Gas enters and leaves a vacuum oven's chamber through two straight connections, of which this is one. Measured outward from the inner face of the 3 mm stainless 304 wall, it starts flush in a 6.5 mm hole, crosses insulation in an 8 mm hole from 23 to 43 mm and a partition in an 18 mm hole at 63 mm, and ends against the stop of a 1/4 in (6.35 mm) compression fitting at 108.5 mm, whose nut begins at 93.5 mm. The joint at the wall must hold full vacuum at 200 °C among solvent vapours, the fitting sits in a control bay that should stay cool, and the valve further on, with its 4 mm seat, should remain the narrowest place; at two an oven, 800 are needed a year.

Standard 6.35 mm tube fits the compression fitting as bought, so the part is a length of 304 tube sawn to 108.5 mm, deburred and passivated. 304 welds to the chamber's own steel and does not rust in solvent vapour.

It also keeps heat out of the control bay. Between wall and nut, 90.5 mm of tube conducts 16 × 16.8e-6 × 175 / 0.0905 = 0.5 W. Copper of the same size would pass about 13 W into the fitting.

The wall is 1 mm, which leaves a bore of 4.35 mm, a little wider than the valve's 4 mm seat. A 1.5 mm wall would narrow the bore to 3.35 mm, and the tube would then throttle the pump more than the open valve does.

The outside stays plain from end to end, because the fitting's ferrule grips bare tube and the wall's hole needs no shoulder.

The part in CadQuery (millimetres):

```python
"""Port tube."""

import cadquery as cq

ROOM = 229
TUBE = 6.35
TUBE_WALL = 1
ARM = 27
SOCKET = 15
TUBE_BORE, TUBE_STOP = TUBE - 2 * TUBE_WALL, ARM - SOCKET
FITTING_X = -235
PORT_L = -FITTING_X - TUBE_STOP - ROOM / 2

tube = cq.Workplane("XY").circle(TUBE / 2).circle(TUBE_BORE / 2).extrude(PORT_L)

result = tube
```
